- Closes the drive gearbox of a small floor robot and guides the upper shaft ends; 200,000 a year.
- Datum: x, y from the output shaft, z from the floor, in mm.
- Tray rim at z 27.2, radius 20 about the datum and 11 about (22, -25). Screws, 2.2 mm, at (-20.7, 9), (25, 0.5), (48, -39), through 3.9 mm spigots 0.8 high.
- Fixed 2 mm pins, tops at z 32.9: (22, -25) and (16.5, -15.5); gears reach z 31.15.
- Turning 2 mm shafts: (0, 0), gear top z 29, shaft end z 33.4; (6, -12.1), gear top z 28.2, shaft continues upward.
- Motor along x at y -25, z 27.2: can 20.1 across, 15.1 over its flats, x 35.5 to 60.5; 6.1 bosses at both ends; terminals at the x 60.5 end, 6.6 to each side of the axis.
- On top: a free pulley at (-6, -12.1), bore 4.7, held down at its inner step, z 36.8; gear teeth from z 33.4.
- Circuit board underside z 36.4, screws at (±13, 10); a switch at (0, 3) is pushed with 1.6 N.

One ABS moulding does all of this, because every seat then comes from the same core and the shafts stay in line. Recesses of 4 mm over the tray's 3.9 mm spigots locate it.

The roof is 1.5 mm thick, which is too short a bearing for a turning shaft. Bosses therefore hang down to just above the gears and give bores of 2.15 mm about 4 to 5 mm long. They also stop the gears from rising. The fixed pins get blind seats, with small bosses on top that leave 0.3 mm over the pin ends.

The free pulley turns on a 4.5 mm post that ends at z 37.0. A washer-head screw clamps on the post and leaves the pulley 0.4 mm of play in all: 0.2 mm under the screw's head and 0.2 mm over the roof.

Two screw posts carry the board's front. Two plain 3 mm posts stand at (±13, -2), so the switch lies between the pairs and a push does not bend the board over an edge.

CAD program (build123d, mm):

```python
"""Gearbox cover."""

import math
from build123d import *

DRAFT = 1
FINE_DRAFT = 0.6
WALL = 2
THIN = 1.5
CORNER, SMALL_CORNER, ROOT = 0.8, 0.6, 0.4  # inside radii between walls, between thin walls, and at the foot of bosses and ribs
PILOT = 1.7  # for 2.2 mm tapping screws
CLEAR = 2.4
BOSS = 4.8
TURRET_Y = 77
SHAFT = 2
LOOSE = 2.15
MODULE = 0.5
PINION, WHEEL, OUTPUT, PULLEY_GEAR = 12, 32, 42, 24
STAGE_GAP = MODULE * (PINION + WHEEL) / 2
OUTPUT_GAP = MODULE * (PINION + OUTPUT) / 2
FACE = 2.4
LEVELS = (23, 25.8, 28.7)  # undersides of the output, third and second wheels
CASE_R, CASE_NOSE_R = 20, 11
CASE_Z0, SPLIT, CASE_Z1 = 21, 27.2, 33.2
THIRD = Vector(MODULE * PULLEY_GEAR / 2, -math.sqrt(OUTPUT_GAP**2 - (MODULE * PULLEY_GEAR / 2) ** 2))
IDLER = Vector(-THIRD.X, THIRD.Y)
CROWN = Vector(22, -25)
SECOND = THIRD + ((CROWN - THIRD).normalized() * STAGE_GAP).rotate(Axis.Z, math.degrees(math.acos((CROWN - THIRD).length / 2 / STAGE_GAP)))
MOTOR_X = CROWN.X + 13.5
GEARBOX_SCREWS = [(-20.7, 9), (25, 0.5), (48, -39)]
PIN_Z, PIN_L = 20.9, 12
BELT_Z = 37.4
BOARD_Z = 36.4
BOARD_SCREWS = [(13, 87), (-13, 87)]
BOARD_RESTS = [(13, 75), (-13, 75)]
M130_D = 20.1
M130_FLATS = 15.1
M130_L = 25
M130_BOSS = 6.1


def slope(degrees):
    return math.tan(math.radians(degrees))


def polar(r, degrees, centre=(0, 0)):
    return centre[0] + r * math.cos(math.radians(degrees)), centre[1] + r * math.sin(math.radians(degrees))


def bearing(v):
    return math.degrees(math.atan2(v.Y, v.X))


def outline(*points, plane=Plane.XY):
    """A closed outline of straight lines; a point in a list of its own is the middle of an arc."""
    runs = [run for run in zip(points, points[1:] + points[:1], points[2:] + points[:2]) if not isinstance(run[0], list)]
    with BuildSketch() as sketch:
        add(Face(Wire([Edge.make_three_point_arc(a, b[0], c) if isinstance(b, list) else Edge.make_line(a, b) for a, b, c in runs])))
    return plane * sketch.sketch


def rect(x0, x1, y0, y1, radius=0):
    with BuildSketch() as sketch:
        with Locations(((x0 + x1) / 2, (y0 + y1) / 2)):
            if radius:
                RectangleRounded(abs(x1 - x0), abs(y1 - y0), radius)
            else:
                Rectangle(abs(x1 - x0), abs(y1 - y0))
    return sketch.sketch


def drafted(sketch, z0, z1, angle=DRAFT, edge=0):
    """The sketch stands at z0 and narrows toward z1, where its edge may have a radius."""
    way = (0, 0, math.copysign(1, z1 - z0))
    with BuildPart() as block:
        extrude(Plane.XY.offset(z0) * sketch, abs(z1 - z0), dir=way)
        if angle:
            draft([face for face in block.faces() if abs(face.normal_at().Z) < 0.5], Plane((0, 0, z0), z_dir=way), angle)
        if edge:
            fillet(level(block, z1).edges(), edge)
    return block.part


def level(part, z):
    """The flat faces at that height."""
    return part.faces().filter_by(Plane.XY).filter_by_position(Axis.Z, z - 0.01, z + 0.01)


def feet(part, z, *places):
    """The edges round all that stands on, or hangs from, the flat faces at that height; or only round the bosses at these places."""
    wires = ShapeList(wire for face in level(part, z) for wire in face.inner_wires())
    if places:
        wires = [wires.sort_by_distance(Vector(at) + (0, 0, z))[0] for at in places]
    return [edge for wire in wires for edge in wire.edges()]


def turned(*points):
    """An outline of (r, z), revolved about Z."""
    with BuildPart() as body:
        revolve(outline(*points, plane=Plane.XZ), Axis.Z)
    return body.part


def peg(d, z0, z1, angle=DRAFT):
    """A round boss or hole, d across at z0, that narrows toward z1."""
    return turned((0, z0), (d / 2, z0), (d / 2 - abs(z1 - z0) * slope(angle), z1), (0, z1))


def pilot(z0, z1, d=PILOT):
    """A cored hole for a tapping screw that enters at z0."""
    return peg(d + 0.05, z0, z1, FINE_DRAFT)


def across(points, x0, x1):
    """An outline of (y, z), extruded from x0 to x1."""
    with BuildPart() as body:
        extrude(outline(*points, plane=Plane.YZ.offset(x0)), abs(x1 - x0), dir=(math.copysign(1, x1 - x0), 0, 0))
    return body.part


def rod(d, x0, x1, y, z):
    with BuildPart() as body:
        with Locations(((x0 + x1) / 2, y, z)):
            Cylinder(d / 2, abs(x1 - x0), rotation=(0, 90, 0))
    return body.part


def cut(*bodies):
    add(list(bodies), mode=Mode.SUBTRACT)


def bore(d, z0, z1):
    """A shaft's hole with a lead-in at each end."""
    return turned((0, z0), (d / 2 + 0.2, z0), (d / 2, z0 + 0.3), (d / 2, z1 - 0.3), (d / 2 + 0.2, z1), (0, z1))


def case_outline(grow):
    large, small, nose = CASE_R + grow, CASE_NOSE_R + grow, (CROWN.X, CROWN.Y)
    way, spread = bearing(CROWN), math.degrees(math.acos((large - small) / CROWN.length))
    return outline(polar(large, way + spread), [polar(large, way + 180)], polar(large, way - spread), polar(small, way - spread, nose), [polar(small, way, nose)], polar(small, way + spread, nose))


def motor_room(grow, side, x0, x1):
    """Half of the drive motor's can, above (1) or below (-1) the gearbox's split."""
    r, flat = M130_D / 2 + 0.1 + grow, M130_FLATS / 2 + 0.05 + grow
    edge, centre = math.degrees(math.asin(flat / r)), (CROWN.Y, SPLIT)
    with BuildPart() as room:
        add(across([polar(r, 0, centre), [polar(r, side * edge / 2, centre)], polar(r, side * edge, centre), polar(r, side * (180 - edge), centre),
                    [polar(r, side * (180 - edge / 2), centre)], polar(r, 180, centre)], x0 - 1, x1 + 1))
        add(drafted(rect(x0, x1, CROWN.Y - 15, CROWN.Y + 15), SPLIT, SPLIT + side * 10), mode=Mode.INTERSECT)
        fillet(room.edges() - level(room, SPLIT).edges(), SMALL_CORNER + grow)
    return room.part


def case_hollows(side, grow=0):
    """The gear room, the motor's cradle (or grow outside it), the seats of its bearings and the window for its terminals."""
    far, back = CASE_Z1 if side > 0 else CASE_Z0, MOTOR_X + M130_L
    front, rear = CROWN.X + 7.3 - grow, back + 0.1 + grow
    cradle = [(front, rear)] if grow else [(MOTOR_X - 0.3, rear), (front, MOTOR_X - THIN)]
    return [drafted(case_outline(-THIN), SPLIT, far - side * THIN, edge=CORNER), *[motor_room(grow, side, *ends) for ends in cradle],
            rod(M130_BOSS + 0.1, CROWN.X + 8, back + 3, CROWN.Y, SPLIT), drafted(rect(back - 1, back + 3, CROWN.Y - 8, CROWN.Y + 8), SPLIT, SPLIT + side * 1.6)]


def case_half(side):
    """What tray and cover share."""
    far, back = CASE_Z1 if side > 0 else CASE_Z0, MOTOR_X + M130_L
    with BuildPart() as half:
        add([drafted(case_outline(0), SPLIT, far, edge=CORNER + THIN), motor_room(1.2, side, CROWN.X + 6, back + 1.6)])
        with Locations(*GEARBOX_SCREWS):
            add(peg(6.4, SPLIT, SPLIT + WALL if side > 0 else CASE_Z0))
        cut(*case_hollows(side))
    return half.part


roof = CASE_Z1 - THIN
with BuildPart() as cover:
    add(case_half(1))
    with Locations(*GEARBOX_SCREWS):
        cut(peg(4, SPLIT, SPLIT + 0.9, 5), peg(CLEAR, SPLIT, CASE_Z1, 0))
    for at in (CROWN, SECOND):
        with Locations(at):
            low = LEVELS[2] + FACE + (0.5 if at == CROWN else 0.2)
            add([peg(4.2, roof, low), peg(4.2, CASE_Z1, PIN_Z + PIN_L + 1.3)])
            cut(peg(SHAFT + 0.05, low, PIN_Z + PIN_L + 0.3, 0))
    for at, low in ((Vector(), LEVELS[0] + 6.05), (THIRD, LEVELS[1] + FACE + 0.2)):
        with Locations(at):
            add(peg(4.4, roof, low))
            cut(bore(LOOSE, low, CASE_Z1))
    with Locations(IDLER):
        add([peg(4.5, CASE_Z1, BELT_Z - 0.4, FINE_DRAFT), peg(4.4, roof, roof - 1.4)])
        cut(peg(PILOT, BELT_Z, SPLIT, 0))
    with Locations(*[(x, y - TURRET_Y) for x, y in BOARD_SCREWS]):
        add(peg(BOSS, CASE_Z1 - THIN / 2, BOARD_Z))
        cut(pilot(BOARD_Z, roof - 0.5))
    with Locations(*[(x, y - TURRET_Y) for x, y in BOARD_RESTS]):
        add(peg(3, CASE_Z1, BOARD_Z))  # these share the push on the switch with the screw posts
    fillet(feet(cover, roof, (0, 0), THIRD, IDLER) + feet(cover, CASE_Z1, CROWN, SECOND, *[(x, y - TURRET_Y) for x, y in BOARD_RESTS]), ROOT)

result = cover.part
```
